What the user holds while cranking our pasta maker is a handgrip that spins freely on a steel pin. Please design it.

The pin is 10 mm across and stands out from the crank wheel. Between a nut at the wheel's end (16 mm across flats) and the pin's own hexagon head (12.7 mm across flats) there is 77 mm. The grip goes on from the pin's threaded end before the nut does. It must spin with little friction but not rattle badly, with about 1 mm of end play.

The hand pushes with up to 50 N, anywhere along the grip, for minutes at a time. Flour and damp hands are normal, and nobody will oil it. We make 3,000 a year.

A dry bearing on steel, held in a damp hand, suits polypropylene: it slides without oil and takes up no water. Moulding gives the shape in one shot.

The grip is 76 mm long. It swells to 28 mm at 34 mm from its inner end and narrows to 24 and 20 mm at the ends, so the palm finds its place.

Solid, it would sink and cool slowly, so it is cored from the wheel's end, leaving a 3 mm floor at the outer end. Six ribs, 2.6 mm thick at the floor and about 1 mm at the open end, reach inward to guide the pin along the length.

Ribs need draft to leave the mould, and that would make the bore taper. They are moulded too long and then drilled through to 10.4 mm, so the pin has 0.4 mm of clearance at both ends. The floor, drilled alike, runs against the pin's head.

The part in FreeCAD (millimetres):

```python
"""Grip."""

import math

import FreeCAD as App
import Part
from FreeCAD import Vector

GRIP_L = 76
GRIP_D = 28
GRIP_WAIST = 34
GRIP_ENDS = (24, 20)
GRIP_CORE, GRIP_RIBS, GRIP_RIB_T = [(10.3, 0), (9.8, 42), (7.4, GRIP_L - 3)], 6, 2.6
GRIP_BORE = 10.4

AXIS = Vector(0, 0, 1)


def tangent_arc(start, tangent, end):
    """Arc in the XZ plane that leaves start along tangent."""
    chord = end - start
    normal = tangent.cross(Vector(0, 1, 0)).normalize()
    centre = start + normal * (chord.dot(chord) / (2 * chord.dot(normal)))
    radius = (start - centre).Length
    middle = centre + ((start + end) * 0.5 - centre).normalize() * radius
    return Part.Arc(start, middle, end).toShape()


def grip_outside():
    waist = Vector(GRIP_D / 2, 0, GRIP_WAIST)
    root_end = Vector(GRIP_ENDS[0] / 2, 0, 0)
    tip_end = Vector(GRIP_ENDS[1] / 2, 0, GRIP_L)
    bottom, top = Vector(0, 0, 0), Vector(0, 0, GRIP_L)
    root = tangent_arc(waist, Vector(-0.02, 0, -1), root_end)
    tip = tangent_arc(waist, Vector(-0.02, 0, 1), tip_end)
    profile = Part.Wire(
        [
            root,
            Part.LineSegment(root_end, bottom).toShape(),
            Part.LineSegment(bottom, top).toShape(),
            Part.LineSegment(top, tip_end).toShape(),
            tip,
        ]
    )
    body = Part.Face(profile).revolve(Vector(0, 0, 0), AXIS, 360)
    end_face = max(body.Faces, key=lambda face: face.CenterOfMass.z)
    return body.makeFillet(2, end_face.Edges)


def grip_moulding():
    """Cored from the wheel's end; ribs guide it on the spindle."""
    floor, pin = GRIP_CORE[-1][1], GRIP_BORE / 2 - 1.2
    points = [Vector(x, 0, z) for x, z in [(0, 0), *GRIP_CORE, (0, floor), (0, 0)]]
    core = Part.Face(Part.makePolygon(points)).revolve(Vector(0, 0, 0), AXIS, 360)

    wide = GRIP_RIB_T / 2
    narrow = wide - floor * math.tan(math.radians(0.6))
    section = Part.makePolygon(
        [
            Vector(pin, -narrow, 0),
            Vector(pin, narrow, 0),
            Vector(pin, wide, floor),
            Vector(pin, -wide, floor),
            Vector(pin, -narrow, 0),
        ]
    )
    rib = Part.Face(section).extrude(Vector(GRIP_D - pin, 0, 0))
    for i in range(GRIP_RIBS):
        core = core.cut(rib.rotated(Vector(0, 0, 0), AXIS, i * 360 / GRIP_RIBS))
    return grip_outside().cut(core)


bore = Part.makeCylinder(GRIP_BORE / 2, GRIP_L)
result = grip_moulding().cut(bore).removeSplitter()
Part.show(result)
```
